This is the bottom member of a welded drop gate that closes a cargo bed 752 mm wide at the floor. From the bed's centreline, three upright bars stand on it at 0 and 285 mm either side, and two slanting end bars meet its top face about 325 mm out. Two hinge lugs, 6 mm thick, are welded to it 265 mm either side. All these bars are 20 mm square. The member's middle lies 18 mm above the hinge axis and 20 mm toward the bed. Someone may lean on the gate with 500 N, square to it, and the middle bar may pass all of that on. It gets kicked, rained on and dropped open by hand. Two gates a vehicle make 400 a year.

A straight member with everything welded to its outside needs no shape of its own, so it is a length of square tube sawn off at both ends. S235 welds to the bars and lugs without care.

The size is 20 x 20 x 2 mm, which lets the bars land flush on it. If the middle bar passes on the whole 500 N between lugs 530 mm apart, the moment is 500 x 0.53 / 4 = 66 Nm. The tube's section modulus is about 690 mm3, so the stress is 96 MPa, well under the yield of 235 MPa.

It is 752 mm long, so it closes the bed's full floor width. The ends run on past the slanting bars and stay open, which lets water out.

CAD program (CadQuery, mm):

```python
"""Gate low rail. It lies along z from one end; the bed's centreline is at z = 376."""

import cadquery as cq

BED_X = 376
GATE_TUBE = 20
GATE_WALL = 2


def box_section(w, h, wall):
    """Cold-formed hollow section."""
    outer = cq.Sketch().rect(w, h).vertices().fillet(2 * wall).reset()
    inner = cq.Sketch().rect(w - 2 * wall, h - 2 * wall).vertices().fillet(wall).reset()
    return outer.face(inner, mode="s")


def make_gate_low_rail():
    section = box_section(GATE_TUBE, GATE_TUBE, GATE_WALL)
    return cq.Workplane("XY").placeSketch(section).extrude(2 * BED_X)


result = make_gate_low_rail()
```
